Each of the robot's wrists needs an axle that sticks out forward. On one arm it is the bare peg hand; on the other it carries a spool with a hook. Two per robot, 100,000 a year.

Behind, it goes into a cross-shaped through hole in the wrist, 10 mm deep, 7.13 across at the waist with slots 2.1 wide. It must stop there at a set depth and not come out at the back. In front, the spool's cross-shaped socket is 5.7 deep, 7.1 across at its floor with slots 2.1 wide, and its near face stands 14.5 from the wrist's front face. Neither part may turn on the axle. A 10 g toy hangs up to 51 mm ahead of the wrist. Children push everything together by hand.

Nothing may turn, so the axle is a cross: 7.2 over the tips, with 2.0 webs. The round tips grip, by 0.07 in the wrist and 0.1 at the spool's floor, while the webs have 0.1 of play. Gripping on four small tips keeps the force within a child's reach. Acetal is stiff and slides well in such a fit.

From the wrist's face the long end runs 14.5 + 5.7 = 20.2 forward and the short end 9.8 back, 0.2 less than the hole's depth. That makes 30 in all. An 8 mm collar, 1 thick, sets the depth. A ring, 7 across, stands 3.5 from the collar's seat.

The toy gives only 0.1 N × 51 = 5 N·mm, so the fits set the section, not strength. Both ends are chamfered 0.3 to find their holes. The mould parts along one web, with no slides.

The part in FreeCAD (millimetres):

```python
"""Axle. Along Z; its collar stands on z = 0 and the short end lies below."""

import FreeCAD as App
import Part
from FreeCAD import Vector

HOLE = 8
LEAD = 0.3  # lead-in chamfer
AXLE_SPAN, AXLE_WEB = 7.2, 2
AXLE_LENGTH, AXLE_STUB, AXLE_COLLAR = 30, 9.8, 1
AXLE_RING, AXLE_RING_AT = 7, 3.5


def cross(span, web, start, end):
    length = end - start
    along_x = Part.makeBox(span, web, length, Vector(-span / 2, -web / 2, start))
    along_y = Part.makeBox(web, span, length, Vector(-web / 2, -span / 2, start))
    return along_x.fuse(along_y).removeSplitter()


def axle_bar(start, end):
    """A length of cross axle along Z, its ends led in."""
    r = AXLE_SPAN / 2
    rod = Part.makeCylinder(r, end - start, Vector(0, 0, start))
    rims = [e for e in rod.Edges if isinstance(e.Curve, Part.Circle)]
    rod = rod.makeChamfer(LEAD, rims)
    # the rod's seam lies between the arms of the cross
    rod = rod.rotated(Vector(0, 0, 0), Vector(0, 0, 1), 45)
    return cross(AXLE_SPAN + 1, AXLE_WEB, start, end).common(rod)


bar = axle_bar(-AXLE_STUB, AXLE_LENGTH - AXLE_STUB)
collar = Part.makeCylinder(HOLE / 2, AXLE_COLLAR)
ring = Part.makeCylinder(AXLE_RING / 2, AXLE_COLLAR, Vector(0, 0, AXLE_RING_AT))

result = bar.multiFuse([collar, ring]).removeSplitter()
Part.show(result)
```
